- Carries an upright servo gearhead beside a press, and lets it shift to tension the belt. 40 a year.
- Datum: gearhead axis; x points to the belt's other pulley.
- Gearhead: 120 square, stands on the part; pilot 90 across and 15 long, pointing down; four M8 screws at (±46, ±46), from below.
- Support: a flat plate under the part, from x = 82 onward, with M10 threads at x = 96 and 131, y = ±58.
- Jack screws push on the part's front edge at y = ±50, from a block that begins at x = 158.
- Adjustment: 5 mm each way from the nominal place.
- Loads: belt pull 2.5 kN toward +x, 51 mm below the part; gearhead and motor weigh up to 20 kg.
- Side walls: inner faces 166 apart.

The gearhead hangs out beyond its support, so the plate works in bending where the support begins. Measured to the plate's middle, belt and weight together give about 2,500 N x 58 mm + 196 N x 82 mm = 161 N m. A plate 144 wide and 15 thick has 5,400 mm³ there, so the stress is about 30 MPa. Mild steel does this easily, and 15 mm is also the length of the gearhead's pilot.

It is laser-cut with its slots, because they only need to clear the screws. The pilot's bore of 90 fixes the belt's line, so it is finished on the mill with the four 9 mm holes. Zinc protects it.

The four slots are 11 wide, with centres 10 apart, which gives the M10 screws 5 mm each way. The front edge lies at x = 148, so the jack screws have 10 mm of room before the block. At 144 the plate keeps 11 mm from each side wall.

The part in build123d (millimetres):

```python
"""Motor plate."""

from collections import namedtuple
from math import radians, tan
from build123d import *

LEAD_IN = 0.5
DOWN = (0, 0, -1)
SIDES = (-1, 1)
PITCH = {3: 0.5, 4: 0.7, 5: 0.8, 6: 1, 8: 1.25, 10: 1.5, 12: 1.75, 20: 2.5, 24: 3}  # ISO 261
CORE = {3: 2.5, 4: 3.3, 5: 4.2, 6: 5, 8: 6.8, 10: 8.5, 12: 10.2, 20: 17.5, 24: 21}
CLEAR = {3: 3.4, 4: 4.5, 5: 5.5, 6: 6.6, 8: 9, 10: 11, 12: 13.5}  # ISO 273


def corners(x, y, centre=(0, 0)):
    return [(centre[0] + i * x, centre[1] + j * y) for i in SIDES for j in SIDES]


def level(points, z):
    return [(x, y, z) for x, y in points]


def about(points, origin):
    return [(p[0] - origin[0], p[1] - origin[1], *p[2:]) for p in points]


SERVO_X = -256
MOUNT_X, MOUNT_W, MOUNT_T = (-314, -108), 144, 15
MOUNT_SCREWS, TENSION = corners(17.5, 58, (-142.5, 0)), 10
GEARHEAD_PILOT = 90
SERVO_SCREWS = corners(46, 46)
Bore = namedtuple("Bore", "kind d at along depth pitch")


def holes(kind, d, points, along, depth=0, pitch=None):
    """Rows of a hole table. Kinds: clear, blind, seat (flat bottom), sink, point (of a drill), tap, tap through, ream, ream through, bore."""
    return [Bore(kind, d, tuple(at), tuple(along), depth, pitch or PITCH.get(d)) for at in points]


def core_of(hole):
    """The drill that goes before the tap: its diameter and depth."""
    return (CORE[hole.d] if hole.pitch == PITCH.get(hole.d) else hole.d - hole.pitch), hole.depth + 2 * hole.pitch


def seated(at, along):
    """The place of a screw or hole that enters at a point and runs along a direction."""
    return Plane(origin=at, z_dir=-Vector(along)).location


def drill(table):
    hang = dict(align=(Align.CENTER, Align.CENTER, Align.MAX), mode=Mode.SUBTRACT)
    patterns = {}
    for hole in table:
        patterns.setdefault(hole._replace(at=None, along=None), []).append(seated(hole.at, hole.along))
    for hole, places in patterns.items():
        with Locations(*places):
            if hole.kind in ("sink", "point"):
                Cone(0, hole.d / 2, hole.d / 2 / tan(radians(45 if hole.kind == "sink" else 59)), **hang)
                continue
            Cylinder(hole.d / 2, hole.depth, **hang)
            if hole.kind == "tap":
                Cylinder(core_of(hole)[0] / 2, core_of(hole)[1], **hang)
            if hole.kind in ("ream", "ream through", "bore"):
                Cone(hole.d / 2 - LEAD_IN, hole.d / 2 + LEAD_IN, 2 * LEAD_IN, **hang)


def panel(x, y, radius=0, mode=Mode.ADD):
    """A rectangle from x[0] to x[1] and y[0] to y[1]."""
    with Locations((sum(x) / 2, sum(y) / 2)):
        size = abs(x[1] - x[0]), abs(y[1] - y[0])
        RectangleRounded(*size, radius, mode=mode) if radius else Rectangle(*size, mode=mode)


def both(size):
    return (-size / 2, size / 2)


MOUNT_HOLES = holes("bore", GEARHEAD_PILOT, [(0, 0, MOUNT_T)], DOWN, MOUNT_T) + holes("clear", CLEAR[8], level(SERVO_SCREWS, MOUNT_T), DOWN, MOUNT_T)

with BuildPart() as plate:
    with BuildSketch():
        panel([x - SERVO_X for x in MOUNT_X], both(MOUNT_W), 6)
        with Locations(*about(MOUNT_SCREWS, (SERVO_X, 0))):
            SlotCenterToCenter(TENSION, CLEAR[10], mode=Mode.SUBTRACT)
    extrude(amount=MOUNT_T)
    drill(MOUNT_HOLES)

result = plate.part
```
